- Carries a free-running slitting disc on the arm that presses it against a roll.
- Datum: the arm's face. On the axis the arm has an M12 thread.
- The disc turns on a ball bearing 6204: bore 20 mm, width 14 mm, inner ring about 28 mm across at its side. The bearing starts 51 mm from the face.
- An M12 screw with a washer comes in from the disc's side.
- Load: 750 N across the axis at the middle of the disc, 58 mm from the face.
- The inner ring must be held fast; the outer ring and disc must turn freely.
- Lint in the air. Ten a year.

The axle has to set a distance, centre a bearing and let one screw hold the lot. A stepped sleeve does all three, turned from C45 bar in one clamping.

The long step is 27 mm across and 51 mm long. It stays just inside the inner ring's side face, so it supports the ring without touching the outer one. The 20 mm spigot is 13.8 mm long, 0.2 mm shorter than the bearing, so the washer presses on the ring and not on the spigot. The 13.5 mm bore clears the M12 screw.

At the arm the disc's force bends the sleeve by 750 x 58 = 43,500 N mm. On a section of 27 mm with a 13.5 mm bore that is 24 MPa, low for C45 even as it stands.

CAD program (CadQuery, mm):

```python
"""Disc axle."""

import cadquery as cq

DISC_AXLE = [(27, 51), (20, 13.8)]
lead = 0.5
bore = 13.5

(d, length), (end_d, end_length) = DISC_AXLE

axle = (
    cq.Workplane("XY")
    .circle(d / 2)
    .extrude(length)
    .faces(">Z")
    .workplane()
    .circle(end_d / 2)
    .extrude(end_length)
)

# a chamfer at both ends
axle = axle.faces("<Z or >Z").edges().chamfer(lead)

axle = axle.faces(">Z").workplane().hole(bore)

result = axle
```
